A high-pressure water swivel turns a jet bar under a robot's shroud plate. This part is its base.

Heights are from the plate's top, on the shaft's axis.

- Plate: 10 mm thick, 60 mm bore, four M6 threads on an 84 circle at 45 degrees.
- Shaft: 25 mm, about 780 rpm.
- Ball bearing 25 x 47 x 12, from 2 to 14. Below it a shaft seal, 25 x 47 x 7, faces the spray and must not drop out.
- Thrust bearing 25 x 52 x 18 stands on this part at 20 and pushes down with 7.4 kN on a 38.5 mm ball circle.
- The swivel's body comes down over it: 58 mm bore, flange underside at 10, eight M6 clearance holes on the 84 circle. The swivel must hold together before it is mounted.
- Bearing oil must not leak between the two.
- 100 a year.

All fits share one axis, so I turn the foot from aluminium 6061. A 59.96 mm spigot centres it in the plate and a 57.96 mm register centres the body. A groove in the register takes an O-ring for the oil.

The ball bearing is pressed up against a shoulder from below. The seal follows, and a circlip groove at -7 keeps it in.

The thrust bearing stands on a web over that pocket, 6 mm thick at its root. The balls push 4.25 inside the root: 7,400 / (π × 47) × 4.25 × 6 / 6² = 35 MPa.

The 100 mm flange is 10 thick and has eight holes. Four are tapped and hold the body, so the swivel can be closed and filled on the bench. Four are plain and let longer screws through to the plate.

The model, in FreeCAD:

```python
"""Swivel foot."""

import math
import FreeCAD as App
import Part
from FreeCAD import Vector

CLEARANCE = {3: 3.4, 4: 4.5, 5: 5.5, 6: 6.6, 8: 9, 10: 11, 12: 13.5}
LEAD_IN = 0.5
SLIP = 0.04  # off the shaft of a pilot
PRESS = 0.02  # of a bearing that is tight in its housing; on its shaft, half of that
RING_GROOVE = (2.7, 1.6)  # width, depth from the bore
DOWN = Vector(0, 0, -1)


def drill(shape, *rows):
    """Like holes: their mouths, the way into the metal, diameter and depth."""
    return shape.cut([Part.makeCylinder(d / 2, depth, p, along) for at, along, d, depth in rows for p in at])


def sin(degrees):
    return math.sin(math.radians(degrees))


def cos(degrees):
    return math.cos(math.radians(degrees))


def on_circle(d, count, z, first=0):
    return [Vector(d / 2 * cos(first + 360 * k / count), d / 2 * sin(first + 360 * k / count), z) for k in range(count)]


def steps(start, *runs, bore=False, lead=LEAD_IN):
    """Radius and height along a row of (diameter, up to) runs, with a lead-in on each corner that stands out."""
    out, points = -1 if bore else 1, []
    for k, (d, end) in enumerate(runs):
        rises = [out * (d - runs[n][0]) / 2 if 0 <= n < len(runs) else lead for n in (k - 1, k + 1)]
        low, high = (max(min(lead, rise), 0) for rise in rises)
        points += [(d / 2 - out * low, start), (d / 2, start + low), (d / 2, end - high), (d / 2 - out * high, end)]
        start = end
    return [p for p, before in zip(points, [None] + points) if before is None or math.dist(p, before) > 1e-6]


def half_section(outside, bore):
    points = [Vector(r, 0, z) for r, z in outside + bore[::-1]]
    return Part.Face(Part.makePolygon(points + points[:1]))


def cut_groove(shape, outer, inner, low, width):
    base = Vector(0, 0, low)
    ring = Part.makeCylinder(outer / 2, width, base).cut(Part.makeCylinder(inner / 2, width, base))
    return shape.cut(ring)


PLATE_T = 10
SWIVEL_PILOT = 60
SWIVEL_PCD = 84
SWIVEL_FLANGE_D = 100
SWIVEL_BEARING = (25, 47, 12)  # 6005
SWIVEL_SEAL = (25, 47, 7)
THRUST_BEARING = (25, 52, 18)
FOOT_T = 10
FOOT_TOP = 20
REGISTER_D = 58
REGISTER_GROOVE_Z = 14.5
CIRCLIP = (49.5, -7, 1.85)  # groove for DIN 472, 47: diameter, from, width; it keeps the lower seal in
LOWER_BEARING_Z = 2
FOOT_OUTLINE = steps(-PLATE_T, (SWIVEL_PILOT - SLIP, 0), (SWIVEL_FLANGE_D, FOOT_T), (REGISTER_D - SLIP, FOOT_TOP))
FOOT_BORE = steps(-PLATE_T, (SWIVEL_BEARING[1] - PRESS, LOWER_BEARING_Z + SWIVEL_BEARING[2]), (40, LOWER_BEARING_Z + SWIVEL_BEARING[2] + 1),
                  (THRUST_BEARING[0] + 2, FOOT_TOP), bore=True)
FOOT_HOLES = [(on_circle(SWIVEL_PCD, 4, FOOT_T, 45), DOWN, CLEARANCE[6], FOOT_T), (on_circle(SWIVEL_PCD, 4, FOOT_T), DOWN, 6, FOOT_T)]

foot = half_section(FOOT_OUTLINE, FOOT_BORE).revolve(Vector(0, 0, 0), Vector(0, 0, 1), 360)
foot = cut_groove(foot, CIRCLIP[0], SWIVEL_SEAL[0], *CIRCLIP[1:])
foot = cut_groove(foot, REGISTER_D, REGISTER_D - 2 * RING_GROOVE[1], REGISTER_GROOVE_Z, RING_GROOVE[0])
foot = drill(foot, *FOOT_HOLES)

result = foot
Part.show(result)
```
